A mower's push frame plugs into two hitches on the machine, and each hitch holds it by two 10 mm lock pins. The lower pin goes through the frame's arm. The upper one needs a solid hold above the arm: that is this part.

Interfaces, from the arm's top face:
- Arm: steel box, 30 wide and 40 high, 2 mm wall, outer corners rounded to 4 mm
- Upper pin: crosswise, 29 mm above the face. Both frames are welded, so the hole needs some play.
- Lower pin: 20 mm below the face and 50 mm further forward
- Hitch plates: 32 mm apart, one on each side

If the deck is caught while the lift pulls with all its force, each pin carries 7.1 kN, at about 45° to the arm. The crew pulls the pins by hand, in mud. 300 a year.

A 30 mm square bar does the job with one saw cut and one hole. It is as wide as the arm, so its sides stand over the arm's walls. Between the arm's rounded corners it touches only the middle 22 mm of the thin top face, so a weld along each side must fill the corner and lead the load into the wall. The bar also leaves 1 mm to each hitch plate, so these two welds are ground flush with its sides.

The post is 44 mm high, with a 10.8 mm hole at 29 mm: 0.8 mm of play lets the pin through two welded frames. That leaves 9.6 mm of steel above the hole and on both sides. At 7.1 kN the pin presses on the bore with 24 MPa. The level part of the force, 5 kN, bends the root with 5,000 × 29 / 4,500 = 32 MPa, so S235 is ample for the bar. The welds have less to work with. The two along the sides, 30 mm long and 2 mm deep like the arm's wall, would see 5,000 × 29 / 600 = 242 MPa from bending and 5,000 / 120 = 42 MPa from the upright part of the force: 284 MPa, where S235 yields at 235. So the post is also welded across its front and rear. Of these two welds only the 5 mm next to each wall count, because the thin top face gives way between them. That makes 5,000 × 29 / 1,200 + 5,000 / 160 = 152 MPa, which holds. The post is welded on all round and powder-coated with the frame.

The part in build123d (millimetres):

```python
"""Hitch post."""

from build123d import *

PIN_HOLE = 10.8
BAR = 30
ARM_Z = 256
ARM_H = 40
HITCH_HIGH = (-245, 305)


def frame(at, z=(0, 0, 1), x=None):
    return Location(Plane(at, x_dir=x, z_dir=z))


def upright(x, y=0, z=0):
    """For a plate that stands along the machine: its x is the machine's y, its y is up."""
    return frame((x, y, z), (1, 0, 0), (0, 1, 0))


def rod(d, low, high, mode=Mode.ADD):
    with Locations((0, 0, (low + high) / 2)):
        Cylinder(d / 2, abs(high - low), mode=mode)


def block(x, y, low, high, mode=Mode.ADD):
    with Locations((0, 0, (low + high) / 2)):
        Box(x, y, abs(high - low), mode=mode)


def holes(d, low, high, places=((0, 0),)):
    with Locations(*places):
        rod(d, low, high, Mode.SUBTRACT)


with BuildPart() as post:
    block(BAR, BAR, 0, HITCH_HIGH[1] - ARM_Z - ARM_H / 2 + BAR / 2)
    holes(PIN_HOLE, -BAR, BAR, [upright(0, 0, HITCH_HIGH[1] - ARM_Z - ARM_H / 2)])

result = post.part
```
